- Does two jobs on the front of a small rolling carriage: it closes the bore of a light return spring, and gives a carrying lock something to hold.
- Datum: the carriage's front face, on the bore's axis.
- Bore: 6.8 mm with an M8 thread at its mouth. The spring, 5.8 mm outside and under 2 N, needs its end stop 8.5 mm inside the face.
- Lock: a vertical pin with a 4 mm tip, its axis 22 mm ahead of the face. It comes down to 3.5 mm above the bore's axis while the lifted carriage hangs on its ledges, and to 3 mm when a jolt throws the carriage up through its 0.5 mm of play.
- The part moves up and down with the carriage in a slot 16 wide that starts 3 mm ahead of the face and ends 28 mm ahead.
- Carried and jolted at 5 g, the 0.75 kg carriage pulls with about 40 N.
- Wet surroundings; 40 a year.

A turned pin in stainless 303 does both jobs in one piece. The rear 8.5 mm is an M8 thread whose end face stops the spring, with a 2 mm relief so the shoulder seats on the carriage.

The front is 12 mm across, which leaves 2 mm each side in the slot, and ends 27 mm ahead of the face, 1 mm short of the slot's end. The groove is 5 mm wide, from 19.5 to 24.5, so the 4 mm tip has 0.5 mm on each side. Its root is 5 mm across: with the carriage hanging, the tip stops 1 mm above it and overlaps the 2.5 mm head by 2.5 mm; with the carriage thrown up, these are 0.5 and 3 mm. The 40 N acts about 4.75 mm off the axis as the carriage hangs, so the neck sees 2 MPa of tension and 15 of bending.

The groove runs all round, so it doesn't matter where the thread comes tight. Two flats, 10 mm apart, take a spanner before the slotted part is fitted.

The part in FreeCAD (millimetres):

```python
"""Spring plug. Closes the return spring's bore, and reaches into the slotted part ahead, where the lock pin drops into its groove. z = 0 is the carriage's front face, and z points ahead."""

import FreeCAD as App
import Part
from FreeCAD import Vector

SIDES = (-1, 1)  # near, far
PITCH = {3: 0.5, 4: 0.7, 5: 0.8, 6: 1, 8: 1.25}
LEAD = 0.4  # lead-in of bores and shaft ends
SLIDER_X = -35
CARRIAGE_LENGTH = 32
RETURN_PLUG = 8.5
LOCK_X = 19
LOCK_TIP = 4
RELIEF = 2
PLUG_THREAD, PLUG_D, PLUG_FLATS, PLUG_NECK, PLUG_HEAD, LATCH_PLAY = 8, 12, (10, 3, 13), 5, 2.5, 0.5
PLUG_X = SLIDER_X + CARRIAGE_LENGTH
PLUG_GROOVE = [LOCK_X - PLUG_X + end * (LOCK_TIP / 2 + LATCH_PLAY) for end in SIDES]
PLUG_LENGTH = PLUG_GROOVE[1] + PLUG_HEAD


def cylinder(d, low, high):
    """A cylinder round z, from low to high."""
    return Part.makeCylinder(d / 2, high - low, Vector(0, 0, low))


def thread_root(m):
    return round(m - 1.25 * PITCH[m], 1)


thread_end = Part.makeCone(PLUG_THREAD / 2 - 0.8, PLUG_THREAD / 2, 0.8, Vector(0, 0, -RETURN_PLUG))
plug = thread_end.multiFuse([
    cylinder(PLUG_THREAD, 0.8 - RETURN_PLUG, -RELIEF),  # M8
    cylinder(thread_root(PLUG_THREAD), -RELIEF, 0),
    cylinder(PLUG_D, 0, PLUG_GROOVE[0]),
    cylinder(PLUG_NECK, *PLUG_GROOVE),
    cylinder(PLUG_D, PLUG_GROOVE[1], PLUG_LENGTH - LEAD),
    Part.makeCone(PLUG_D / 2, PLUG_D / 2 - LEAD, LEAD, Vector(0, 0, PLUG_LENGTH - LEAD)),
]).removeSplitter()

flats, start, end = PLUG_FLATS
for side in SIDES:
    y = side * (flats + PLUG_D) / 2
    corner = Vector(-PLUG_D / 2, y - PLUG_D / 2, start)
    plug = plug.cut(Part.makeBox(PLUG_D, PLUG_D, end - start, corner))  # for a spanner of 10

result = plug
Part.show(result)
```
